Sixty a year of the shaft that carries the separating wheel of a card feeder. The datum is the front face of a 10 mm bearing plate.

In front, a wheel hub with a 6 mm bore and a set screw occupies the space from 20 to 1 mm ahead of the plate. Two ball bearings with 6 mm bores sit in the plate, centred 1.5 and 8.5 mm behind the datum. After a 1 mm shim come two belt pulleys, also bored 6 with set screws, from 12 to 44 mm behind. Their belts run at 23.5 and 39.5 and can pull with 50 and 80 N in a jam, in the worst case the same way. The torque is then up to 0.5 N m. In normal work the loads are less than half of that, at about 100 turns a minute. Everything is slid on from the ends. Dry air and paper dust.

Every bore is 6 mm and everything slides on from an end, so a plain shaft does the job. Hub and pulleys hold the two inner rings between them, so no shoulder is needed. It is 64 mm long, from the hub's front to the last pulley's end.

The belts overhang the rear bearing by 15 and 31 mm. In a jam, both pulling one way give 50 x 15 + 80 x 31 = 3,230 N mm. On a 6 mm section that is 3,230 / 21.2 = 152 MPa, before belt tension. C45 carries this.

The ends are faced and chamfered 0.4 mm so that the bearing rings start without scraping. Centreless grinding gives one true diameter over the whole length, and blackening protects it in office air.

The model, in build123d:

```python
"""Separator shaft. z = 0 is its front end, 20 mm ahead of the bearing plate's front face; z runs to the back."""

from build123d import *

LEAD_IN = 0.4
PLATE_Y, PLATE_T = 318, 10
PLATE_BACK = PLATE_Y + PLATE_T
SHAFT_D = 6
BEARING_LIP = 1
HUB_L = 19
FEED_HUB_L = 9
SEPARATOR_Y, FEED_Y = (PLATE_Y - BEARING_LIP - length for length in (HUB_L, FEED_HUB_L))
PULLEY_L = 16
PULLEY_Y = [PLATE_BACK + BEARING_LIP + 1 + k * PULLEY_L for k in (0, 1)]
SHAFT_END = PULLEY_Y[1] + PULLEY_L


def turned(*profile, mode=Mode.ADD):
    """A body of revolution about z, from (diameter, z) points."""
    with BuildSketch(Plane.XZ) as half:
        Polygon(*[(d / 2, z) for d, z in profile], align=None)
    revolve(half.sketch, Axis.Z, mode=mode)


def ground_shaft(d, length):
    turned((0, 0), (d - 2 * LEAD_IN, 0), (d, LEAD_IN), (d, length - LEAD_IN), (d - 2 * LEAD_IN, length), (0, length))


with BuildPart() as shaft:
    ground_shaft(SHAFT_D, SHAFT_END - SEPARATOR_Y)

result = shaft.part
```
